An air cylinder turns a robot's hip through this arm. Origin: the vertical swing axis, with x outward along the leg and y toward the cylinder's side.

- It bolts to a flat vertical face at y = 37.2, which has M4 threads at x = 27 and 55 on one level line.
- It carries a vertical pin at x = 10, y = 47. The pin has a 7.97 mm shank and an M6 end 8.4 mm long.
- The cylinder's rod eye turns on the pin. It is 11.8 mm thick, with its middle 12.35 mm above the screw line.
- The cylinder pushes or pulls with up to 188 N, roughly along x.
- The pin must not work loose or bend at its thread.
- Screw heads may not stand out, as a guard passes outside at y = 55.
- Dusty arena, frequent reversals. Eight are needed a year.

The rod pulls above and outside the screws, so the pin's root and the fixing decide the shape. I mill the lever from 12.7 mm 6061-T6 and anodise it. Its top then lies 0.1 mm under the eye.

The pin's shank sits 4 mm deep in an 8 mm counterbore, with the M6 thread below. Side load goes into the counterbore's wall, not the thread. The boss reaches y = 54 and leaves 3 mm of metal round the counterbore.

Beyond the boss the arm steps back to y = 49.5 and runs to x = 65, past both screws. The load acts 12.35 mm above them, which makes 2.3 N m. Over their 28 mm spacing that is 83 N each; with half of the 188 N it adds up to 125 N of shear a screw. Countersinks keep the M4 heads flush.

The model, in build123d:

```python
"""Swing lever. Here the cylinder's side is -y, so the brief's y values are negative; z = 0 is the underside."""

from build123d import *

CLEAR = {3: 3.4, 4: 4.5, 5: 5.5, 6: 6.6}
SINK_D = {3: 6.72, 4: 8.96, 5: 11.2}  # ISO 10642
LINK_T = 9.53
LINK_IN = 18.6
PIN_HOLE = 8
PIN_THREAD = 6
BUSH_FLANGE = 1
END_PLAY = 0.1
CHEEK_T, CHEEK_IN = 7.94, LINK_IN + LINK_T + BUSH_FLANGE + END_PLAY
CHEEK_OUT = CHEEK_IN + CHEEK_T
LEVER_T = 12.7
LEVER_OUT = 49.5
LEVER_END = 65
LEVER_SCREWS = (27, 55)
LEVER_PIN = (10, -47)
LEVER_BOSS = 7
LEVER_PILOT = 4

with BuildPart() as lever:
    with BuildSketch() as plan:
        start = LEVER_PIN[0] - LEVER_BOSS
        Polygon((start, -CHEEK_OUT), (start, LEVER_PIN[1] - LEVER_BOSS), (LEVER_PIN[0] + 4, LEVER_PIN[1] - LEVER_BOSS), (LEVER_PIN[0] + 11, -LEVER_OUT), (LEVER_END, -LEVER_OUT), (LEVER_END, -CHEEK_OUT), align=None)
        fillet(plan.vertices().group_by(Axis.Y)[0], 6)
        fillet([v for v in plan.vertices() if abs(v.Y + LEVER_OUT) < 0.01 and LEVER_PIN[0] < v.X < LEVER_END], 5)
        fillet(plan.vertices().group_by(Axis.X)[-1].sort_by(Axis.Y)[0], 2)
    extrude(amount=LEVER_T)
    with Locations((*LEVER_PIN, LEVER_T)):
        CounterBoreHole(PIN_THREAD / 2, PIN_HOLE / 2, LEVER_PILOT)  # the pin's shank bears in the counterbore
    with Locations(*[Location((x, -LEVER_OUT, LEVER_T / 2), (90, 0, 0)) for x in LEVER_SCREWS]):
        CounterSinkHole(CLEAR[4] / 2, SINK_D[4] / 2, counter_sink_angle=90)

result = lever.part
```
